A welding carriage grips a ship's stiffener with two sprung rollers, and each roller's spring stands on a screwed sleeve, M26 × 1.5, that needs a threaded seat in a 4 mm steel plate with a 37.4 mm hole. Measured from the plate's underside, the sleeve's thread ends 16.5 mm above it in work and sinks by 10.5 mm when the roller is slackened, and the sleeve's 27 mm hexagon must come to a stop 6 mm below it. The spring pushes the sleeve straight down with 310 N, or 680 N at worst, outdoors in a shipyard; 20 seats are needed a year.

The plate alone would give the sleeve 4 mm of thread, less than three turns. A boss 14 mm long gives nine, and with the sleeve backed off by 10.5 mm, 12 mm are still engaged.

It is turned from mild steel bar, which welds readily to the plate. A 37 mm neck enters the hole with 0.4 mm of play and stands 4 mm above the plate. A 40 mm shoulder bears on the underside and sets the height, so the lower face lies 6 mm down and stops the hexagon. The spring pushes that shoulder away from the plate, so the weld carries the load. At 680 N, round a neck of 116 mm circumference, that is 6 N per millimetre of weld.

The wall outside the thread is 5.5 mm at the neck. The thread is tapped after welding, because the heat would distort a finished one.

The model, in FreeCAD:

```python
"""Plunger boss. Its lower face is z = 0, and the plate's underside is z = 6; BOSS_Z and LOWER_Z, in this order, are the heights of these two faces in the whole carriage."""

import FreeCAD as App
import Part
from FreeCAD import Vector

EDGE = 0.4  # chamfer of turned edges
LOWER_Z = 199
BOSS_D = 40
BOSS_NECK_D = 37
BOSS_H = 14
BOSS_Z = 193
SLEEVE_D = 26

boss = Part.makeCylinder(BOSS_D / 2, LOWER_Z - BOSS_Z)
neck = Part.makeCylinder(BOSS_NECK_D / 2, BOSS_H)
boss = boss.fuse(neck).removeSplitter()
boss = boss.makeChamfer(1, [e for e in boss.Edges if abs(e.CenterOfMass.z - BOSS_H) < 0.01])
boss = boss.makeChamfer(EDGE, [e for e in boss.Edges if abs(e.CenterOfMass.z) < 0.01])
boss = boss.cut(Part.makeCylinder(SLEEVE_D / 2, BOSS_H + 2, Vector(0, 0, -1)))

result = boss
Part.show(result)
```
